This block closes the undriven end of a camera slider's rail and supports its screw. Origin: screw axis at the rail's end face; y outward, z up.

- Rail: 60 mm square, 50 mm bore flattened at z = 21.5, M6 threads at x, z = ±23.5.
- Bearing: 26 × 8 mm, at y = 11 to 19, free to slide 1 mm each way. The screw is 16 mm thick inboard.
- The block must shift 0.3 mm sideways, so that the screw can centre it.
- A 28 mm stop tube, 18 mm inside, ends at y = 3 and may push outward with 1,400 N.
- A cover strip lies at z = 29.7 under a clamp 15.6 × 23.5 × 6 mm, with M4 screws at y = 6.5 and 17.
- A push-in cap has a sealed plug, 44.5 mm across and 5.7 long, for a 44.7 mm seat, and a 54 mm rim that lies on the block's outer face. A blade must lift it.
- Stands screw in from below, 3/8-16.
- Fittings under the rail reach z = -32 and must clear a table.
- 40 a year.

The block must hold a row of round seats in line and still move on the rail. I cut it from a 72 mm square 6063 extrusion, which puts its underside 4 mm below the rail's fittings, and mill the rest.

The length is 33 mm: 6 for the cap seat, 18 for the bearing bore and 9 for the inner wall. The 18 mm bore gives the 8 mm bearing 2 mm of room inward and 8 outward.

The stop tube sits in a 28.2 mm recess and bears on the step down to a 22 mm hole. With 0.5 mm allowed for the tube's chamfer, 1,400 N on 192 mm² is 7.3 MPa.

A 2 mm pilot enters the rail with 0.3 mm of play all round. The 6.6 mm screw holes allow the same shift, and counterbores sink the heads.

The strip's pocket has its floor at z = 29.7 and two M4 threads. The stand thread is 14 mm deep and stops short of the bearing bore. A 1.5 mm notch in the outer face takes the blade.

The part in build123d (millimetres):

```python
"""Idle block."""

import math
from build123d import *

STUD_D, STUD_PITCH = 9.525, 1.5875  # tripod thread 3/8-16 UNC
PITCH = {3: 0.5, 4: 0.7, 5: 0.8, 6: 1.0, STUD_D: STUD_PITCH}
CLEAR = {3: 3.4, 4: 4.5, 5: 5.5, 6: 6.6}
LEAD_IN = 0.5
EDGE_BREAK = 0.3  # on the cut edges that a hand meets
RAIL = 60
GROOVE_AT = 14.5
BORE = 50
BORE_ROOF = 21.5
PORT_AT = 23.5
STRIP_BED = 29.7
TOP = RAIL / 2
PORTS = [(sx * PORT_AT, sz * PORT_AT) for sx in (-1, 1) for sz in (-1, 1)]
BLOCK, BLOCK_L, RIB_GAP, RIB_DEPTH = 72, 33, 9.5, 6.5
NOTCH_R, NOTCH_L = 12, 6
PILOT_L = 2
IDLE_PLAY = 0.3
HEAD_BORE, HEAD_DEPTH = 11, 6.5  # counterbore for M6
CLAMP_SCREWS = (6.5, 17)
CLAMP_POCKET_W = 16
CLAMP_POCKET_L = 24
CLAMP_THREAD = 8
CAP_SEAT = 44.7
CAP_SEAT_L = 6
PRY_W, PRY_FROM, PRY_DEPTH = 10, 24, 1.5  # a notch for a blade under the cap's rim
STAND_AT, STAND_THREAD = 14, 14  # a tripod thread under the block, for stands and upright use
TUBE_SEAT = 28.2
TUBE_SEAT_L = 5
SHOULDER_BORE = 22
IDLE_D = 26
IDLE_SEAT_FROM = 9
Y = Vector(0, 1, 0)
Z = Vector(0, 0, 1)
DOWN_FROM = (Align.CENTER, Align.CENTER, Align.MAX)


def fillet_points(before, corner, after, radius):
    """Start, middle and end of the arc that rounds a corner."""
    u, v = (before - corner).normalized(), (after - corner).normalized()
    half = math.acos(max(-1, min(1, u.dot(v)))) / 2
    run = radius / math.tan(half)
    return corner + u * run, corner + (u + v).normalized() * (radius / math.sin(half) - radius), corner + v * run


def outline(corners):
    """A face from corners (u, v) or (u, v, radius)."""
    spots = [Vector(c[0], c[1]) for c in corners]
    arcs = [fillet_points(spots[k - 1], p, spots[(k + 1) % len(spots)], c[2]) if len(c) > 2 and c[2] else (p,) for k, (p, c) in enumerate(zip(spots, corners))]
    edges = []
    for arc, following in zip(arcs, arcs[1:] + arcs[:1]):
        if len(arc) > 1:
            edges.append(Edge.make_three_point_arc(*arc))
        if (following[0] - arc[-1]).length > 1e-5:
            edges.append(Edge.make_line(arc[-1], following[0]))
    face = Face(Wire(edges))
    return face if face.normal_at().Z > 0 else -face


def both_sides(half):
    return [*half, *[(-c[0], *c[1:]) for c in reversed(half)]]


def four_sides(side):
    """One side's corners, turned to all four sides."""
    return [(u * c - v * s, u * s + v * c, *r) for c, s in ((1, 0), (0, 1), (-1, 0), (0, -1)) for u, v, *r in side]


def across(y):
    """The sketch plane across the rail: u is x, v is z, and it faces -y, toward the rail."""
    return Plane.XZ.offset(-y)


def mouths(points, out):
    """Places for holes or bosses that open toward out."""
    return Locations(*[Plane(origin=p, z_dir=out).location for p in points])


def on_face(spots, y):
    return [(x, y, z) for x, z in spots]


def bore(d, depth, lead_in=0.0):
    Cylinder(d / 2, depth, align=DOWN_FROM, mode=Mode.SUBTRACT)
    if lead_in:
        Cone(d / 2, d / 2 + lead_in, lead_in, align=DOWN_FROM, mode=Mode.SUBTRACT)


def drill_depth(size, thread):
    return thread + 2 * PITCH[size]


def tapped(size, thread):
    bore(size, thread)
    bore(size - PITCH[size], drill_depth(size, thread))


def bore_section(play=0.0):
    with BuildSketch() as section:
        Circle(BORE / 2 - play)
        with Locations((0, BORE_ROOF - play)):
            Rectangle(BORE, BORE, align=(Align.CENTER, Align.MIN), mode=Mode.SUBTRACT)
        fillet(section.vertices().group_by(Axis.Y)[-1], 3)
    return section.sketch


def block_section():
    half = BLOCK / 2
    gap = [(GROOVE_AT + RIB_GAP / 2, half, 1), (GROOVE_AT + RIB_GAP / 2, half - RIB_DEPTH, 1.5), (GROOVE_AT - RIB_GAP / 2, half - RIB_DEPTH, 1.5), (GROOVE_AT - RIB_GAP / 2, half, 1)]
    return outline(four_sides([(half, half, 1), *both_sides(gap)]))


def clamp_section(width, length, radius):
    return outline(both_sides([(width / 2, 0), (width / 2, length, radius)]))


def block_blank(play):
    """The block before its counterbores, blade notch, cap seat and bearing bore. y = 0 is the face on the rail."""
    with BuildPart() as block:
        with BuildSketch(across(0)):
            add(bore_section(play))
        extrude(amount=PILOT_L)
        chamfer(block.faces().sort_by(Axis.Y)[0].edges(), LEAD_IN)
        with BuildSketch(across(0)):
            add(block_section())
        extrude(amount=-BLOCK_L)
        with BuildSketch(across(0)):
            with GridLocations(BLOCK, BLOCK, 2, 2):
                Circle(NOTCH_R)
        extrude(amount=-NOTCH_L, mode=Mode.SUBTRACT)
        for y in (0, BLOCK_L):
            chamfer(block.faces().filter_by(Plane.XZ).sort_by_distance((0, y, TOP))[0].outer_wire().edges(), EDGE_BREAK)
        with BuildSketch(Plane.XY.offset(STRIP_BED)):
            add(clamp_section(CLAMP_POCKET_W, CLAMP_POCKET_L, 3))
        extrude(amount=BLOCK / 2, mode=Mode.SUBTRACT)
        with mouths([(0, y, STRIP_BED) for y in CLAMP_SCREWS], Z):
            tapped(4, CLAMP_THREAD)
        with mouths(on_face(PORTS, BLOCK_L), Y):
            bore(CLEAR[6], BLOCK_L)
        with mouths([(0, -PILOT_L, 0)], -Y):
            bore(SHOULDER_BORE, BLOCK_L + PILOT_L)
            bore(TUBE_SEAT, TUBE_SEAT_L, LEAD_IN)
        with mouths([(0, STAND_AT, -BLOCK / 2)], -Z):
            tapped(STUD_D, STAND_THREAD)
    return block.part


with BuildPart() as block:
    add(block_blank(IDLE_PLAY))
    with mouths(on_face(PORTS, BLOCK_L), Y):
        bore(HEAD_BORE, HEAD_DEPTH, EDGE_BREAK)
    with BuildSketch(across(BLOCK_L)):
        with Locations((0, -BLOCK / 2)):
            RectangleRounded(PRY_W, BLOCK - 2 * PRY_FROM, 3)
    extrude(amount=PRY_DEPTH, mode=Mode.SUBTRACT)
    with mouths([(0, BLOCK_L, 0)], Y):
        bore(CAP_SEAT, CAP_SEAT_L, LEAD_IN)
    with mouths([(0, BLOCK_L - CAP_SEAT_L, 0)], Y):
        bore(IDLE_D, BLOCK_L - CAP_SEAT_L - IDLE_SEAT_FROM, LEAD_IN)

result = block.part
```
